So that a controller board can be drawn out of its housing together with the rear cover, this part joins the two. Taking the cover's inner face, the board's centreline and the top of a corner boss in the housing as datum, the 72 × 120 mm board has 3.2 mm holes at ±31 mm, 19 and 116 mm in front of the cover, and its underside lies 16 mm above the boss; the cover has 3.4 mm holes at ±24 mm, 9 mm up, and the boss supports whatever reaches more than 33 mm to the right. A motor stands 46 mm to the left and its mount, which reaches down past the floor's height, 39 mm to the left; the load is the board and the push of a hand on its plugs, the inside is dry, and 400 are made a year.

One folded sheet does the job: a floor under the board and a flange against the cover. I cut it by laser from 1.5 mm 5052, which takes a bend of 1.5 mm inside radius without cracking.

The floor is 122 mm long and 74 mm wide, 1 mm more than the board to left and right. Its right edge reaches 37 mm out and so rests 4 mm on the boss, while its left edge stays 9 mm from the motor and 2 mm from the motor's mount. The flange is 14 mm high and ends below the board.

Screws must go in from outside the cover and from above the board, with no loose nuts inside. All six holes are therefore 4.2 mm, for self-clinching parts: four 16 mm standoffs in the floor, which set the board's height, and two M3 nuts in the flange.

The model, in build123d:

```python
"""Board tray."""

from build123d import *

CLINCH_HOLE = 4.2  # for self-clinching M3 nuts and standoffs
BOX_REAR = 128
MAIN_Y = 66
MAIN_SCREWS = [(x, y) for x in (-31, 31) for y in (-54, 43)]
TRAY_W = 74
TRAY_L = 122
TRAY_H = 14
TRAY_T = 1.5
TRAY_NUTS = [(-24, 9), (24, 9)]  # x, z in the tray's flange
TRAY_POSTS = [(x, MAIN_Y + y - BOX_REAR) for x, y in MAIN_SCREWS]
DOWN = (Align.CENTER, Align.CENTER, Align.MAX)


def drilled(d, depth):
    Cylinder(d / 2, depth, align=DOWN, mode=Mode.SUBTRACT)


def facing(way, *points):
    """Locations on a face that looks this way."""
    return Locations(*[Plane(point, z_dir=way).location for point in points])


with BuildPart() as tray:
    with BuildSketch(Plane.YZ) as section:
        Polygon((-TRAY_L, 0), (0, 0), (0, TRAY_H), (-TRAY_T, TRAY_H), (-TRAY_T, TRAY_T), (-TRAY_L, TRAY_T), align=None)
        fillet(section.vertices().sort_by_distance((-TRAY_T, TRAY_T, 0))[0], TRAY_T)
        fillet(section.vertices().sort_by_distance((0, 0, 0))[0], 2 * TRAY_T)
    extrude(amount=TRAY_W / 2, both=True)
    with Locations(*[(x, y, TRAY_T) for x, y in TRAY_POSTS]):
        drilled(CLINCH_HOLE, TRAY_T)
    with facing((0, 1, 0), *[(x, 0, z) for x, z in TRAY_NUTS]):
        drilled(CLINCH_HOLE, TRAY_T)

result = tray.part
```
